A technician removing a robot's back cover needs both hands for its screws. Two hangers should hold the cover until he lifts it away. Design the hanger, 400 a year.

The cover is 3 mm ABS, weighs about 0.75 kg, and leans outward 6 mm in 575 mm of height. Each hanger is fixed to its inner face and rests on the top edge of a fixed steel bracket. Take that edge and the cover's inner face as datums. The bracket is 2 mm thick and lies within 2.7 mm of the cover. Nuts on its inner side reach 5 mm in, their tops 3 mm below the edge.

The cover must draw back 6 mm before it is lifted, and it can lift 6 mm. Space further in is free.

Each hanger carries about 4 N, so the shape matters more than strength. ABS can be solvent-bonded to the ABS cover without screws showing outside. The bonded face is 30 mm high and 6 wide, sloped by 0.3 mm to follow the cover's lean.

The underside rests on the bracket's edge and runs 11 mm inward. A lip then drops 4 mm behind the bracket. At its lower end the lip starts 12 mm in, which leaves 7 mm to the nuts, so the cover can draw back its 6 mm. A 4 mm lip also clears within the 6 mm lift.

The back slopes from 5 mm deep at the top to 16 at the lip, which braces the hook toward the bond. It is a flat profile, routed from 6 mm sheet: under a laser, ABS melts and gives off hydrogen cyanide. A 3 mm cutter leaves a 1.5 mm radius where the lip meets the underside. It starts 9.8 mm in, and the bracket reaches only 8.7 with the cover drawn back.

The part in FreeCAD (millimetres):

```python
"""Cover hook. The back cover hangs by two of these on the lower brackets while its screws are out"""

import FreeCAD as App
import Part
from FreeCAD import Vector

WAIST_R, WAIST_Z = 235, 325
CHEST_R, CHEST_Z = 241, 900
RIB_T = 6
LEAN = Vector(CHEST_R - WAIST_R, CHEST_Z - WAIST_Z, 0).normalize()
HOOK_H, HOOK_THROAT, HOOK_W, HOOK_LIP = 30, 11, 5, 4

lean, back = HOOK_H * LEAN.x / LEAN.y, -HOOK_THROAT - HOOK_W
points = [(0, 0), (lean, HOOK_H), (-HOOK_W, HOOK_H), (back, HOOK_W), (back, -HOOK_LIP), (-HOOK_THROAT - 1, -HOOK_LIP), (-HOOK_THROAT, 0)]
profile = Part.makePolygon([Vector(x, y, 0) for x, y in points + points[:1]])

result = Part.Face(profile).extrude(Vector(0, 0, RIB_T))
Part.show(result)
```
